The round aluminium shroud of a tool magazine, 3 mm thick and about 2.5 kg, hangs from three M5 screws. Design a part under its roof that spreads their load and also holds a sensor and an air nozzle.

Datum: the magazine's axis and the roof's underside; x points to the spindle.
- Screws at (41, -38), (-57, -37) and (-57, 37).
- A fixed 60 mm housing passes through on the axis.
- An air tube's grommet needs 8 mm at (-55, 20), a lead's 11 mm at (-56, -16).
- The sensor, an M8 × 1 barrel 50 mm long, lies along x with its face at x = -104. The nozzle, also M8 × 1, blows toward +x. Both are 40 mm down, at y = 0.
- The roof is cut away beyond x = 76. A target circles outside a radius of 105 mm, and screw heads pass 68 mm down.

The fitter must be able to set the sensor's gap. Coolant mist; 300 a year.

A steel plate between the three screw heads and the aluminium roof spreads the pull, and its ends can bend down to hold the sensor and the nozzle, which saves two brackets.

I laser-cut it from 3 mm S235 and zinc it. The flat is 142 × 120 mm with a 61 mm bore, and four M3 threads fix it to the roof. The five other openings follow the given positions.

Each tab is 22 mm wide and 51 mm deep, so 11 mm of steel lies round the M8 × 1 thread's centre on three sides. It ends 17 mm above the passing screw heads. The tabs' outer faces are at x = -84 and x = 70, inside the target's circle and the roof's edge.

With threads in the tabs, turning the sensor sets its gap and a nut locks it. They are drilled and tapped after bending, so both stay level.

The part in build123d (millimetres):

```python
"""Shroud plate. Spreads the posts' load under the roof. The origin is the middle of its bore, level with its top."""

from build123d import *

CLEAR = {3: 3.4, 4: 4.5, 5: 5.5, 6: 6.6, 8: 9}
POSTS = [(41, -38), (-57, -37), (-57, 37)]
ROOF_SCREWS = [(-8, -51), (-66, 0), (-8, 51), (50, 0)]
TUBE_WAY, TUBE_WAY_D = (-55, 20), 8  # for the air blast
LEAD_WAY, LEAD_WAY_D = (-56, -16), 11  # passes the home sensor's plug
WAYS = [([TUBE_WAY], TUBE_WAY_D), ([LEAD_WAY], LEAD_WAY_D)]
SHEET_T = 3
PLATE_X0, PLATE_X1, PLATE_W, PLATE_R = -84, 70, 120, 10
PLATE_TAB_W, PLATE_TAB_H, PLATE_TAB_DROP = 22, 51, 40
SENSOR_D = 8
CARTRIDGE_D = 60


def near(shapes, *points):
    """The vertex nearest to each point."""
    return [shapes.sort_by_distance(Vector(*p))[0] for p in points]


def bent(points, t, r):
    """Section of a sheet whose outside runs through the points and turns left at each, with inside radius r."""
    outer = [Vector(*p) for p in points]
    normals = [Vector(a.Y - b.Y, b.X - a.X).normalized() for a, b in zip(outer, outer[1:])]
    inner = [p + (m + n) * (t / (1 + m.dot(n))) for p, m, n in zip(outer, normals[:1] + normals, normals + normals[-1:])]
    with BuildSketch() as section:
        Polygon(*outer, *inner[::-1], align=None)
        fillet(near(section.vertices(), *outer[1:-1]), r + t)
        fillet(near(section.vertices(), *inner[1:-1]), r)
    return section.sketch


SHROUD_BORE = CARTRIDGE_D + 1

x0, x1 = PLATE_X0 + 2 * SHEET_T, PLATE_X1 - 2 * SHEET_T
with BuildPart() as plate:
    with BuildSketch(), Locations(((x0 + x1) / 2, 0)):
        RectangleRounded(x1 - x0, PLATE_W, PLATE_R)
    extrude(amount=-SHEET_T)
    with BuildSketch(Plane.XZ):
        add(bent([(PLATE_X1, -PLATE_TAB_H), (PLATE_X1, 0), (PLATE_X0, 0), (PLATE_X0, -PLATE_TAB_H)], SHEET_T, SHEET_T))
    extrude(amount=PLATE_TAB_W / 2, both=True)
    fillet(plate.edges().filter_by(Axis.X).group_by(Axis.Z)[0], SHEET_T)
    for points, d in (([(0, 0)], SHROUD_BORE), (POSTS, CLEAR[5]), (ROOF_SCREWS, 3), *WAYS):
        with Locations(*points):
            Hole(d / 2)
    with Locations(Plane.YZ), Locations((0, -PLATE_TAB_DROP)):
        Hole(SENSOR_D / 2)

result = plate.part
```
